- Closes the inboard end of a drone's tubular arm and keeps six motor leads in order where they come out.
- Tube: 20 mm outside, 17 mm raw bore. Its end face is the datum.
- Leads: six, 2.5 mm over their insulation, three from each of two motors. They must not chafe on the tube's edge.
- A 4 mm bolt crosses the tube horizontally through its axis, 25 mm inside the end. The leads pass above and below it.
- The tube's end sits in a 20 mm clamp, so nothing may stand outside that diameter.
- Load: only handling pull on the leads. Potting at each motor holds them lengthwise. Outdoor use, -20 to 40 °C, with warm leads.
- 500 a year.

The plug has to separate and guide leads, not carry the arm, so I turn it from PA6 rod. Nylon does not cut the insulation, and it insulates.

The stem is 16.76 mm across, which leaves 0.12 mm all round for adhesive in the raw bore. It is 8 mm long and ends 15 mm short of the cross bolt. A 2 mm rim of 19.5 mm diameter stops on the tube's end. A rim of the tube's full 20 mm could miss the clamp's limit: the glue gap lets it sit 0.12 mm off centre, and damp nylon swells by about 0.05 mm a side, so it could stand some 0.17 mm outside the tube. At 19.5 mm it stays inside by about 0.08 mm.

Six 2.6 mm holes lie in two rows, 4.2 mm above and below the axis. A lead then clears the 4 mm bolt by about 0.95 mm. Within a row the holes are 3.8 mm apart, so 1.2 mm of nylon stands between them, and 1.4 mm remains outside the corner holes. The holes are drilled while a stub still holds the piece; the stub is then faced off.

The part in build123d (millimetres):

```python
"""Arm plug. Shuts the tube's inboard end, which is z = 0, and guides the six leads."""

from build123d import *

LEAD_IN = 0.3
GLUE_LINE = 0.12  # all round a piece that is bonded into a raw tube
TUBE_D, TUBE_BORE = 20, 17  # fits a standard 20 mm arm clamp
PLUG_RIM_D = TUBE_D - 0.5  # stays inside the clamp's size when it sits off centre and swells
PLUG_STEM, PLUG_FLOOR, PLUG_HOLE_D, PLUG_PITCH, PLUG_ROW = 8, 2, 2.6, 3.8, 4.2  # the arm's plug guides the leads in two rows, which pass the airframe's bolt
PLUG_HOLES = [(k * PLUG_PITCH, row) for row in (PLUG_ROW, -PLUG_ROW) for k in (-1, 0, 1)]


def half_section(*points):
    """A turned outline in the XZ plane from corners (r, z); a third number rounds the corner."""
    with BuildSketch() as outline:
        Polygon(*[p[:2] for p in points], align=None)
        for r, z, *radius in points:
            if radius:
                fillet(outline.vertices().sort_by_distance((r, z, 0))[0], radius[0])
    return Plane.XZ * outline.sketch.face()


stem, rim = TUBE_BORE / 2 - GLUE_LINE, PLUG_RIM_D / 2
with BuildPart() as plug:
    revolve(half_section((0, -PLUG_STEM), (stem - LEAD_IN, -PLUG_STEM), (stem, LEAD_IN - PLUG_STEM), (stem, 0), (rim, 0), (rim, PLUG_FLOOR - LEAD_IN),
                         (rim - LEAD_IN, PLUG_FLOOR), (0, PLUG_FLOOR)), Axis.Z)
    with Locations(*PLUG_HOLES):
        Hole(PLUG_HOLE_D / 2)

result = plug.part
```
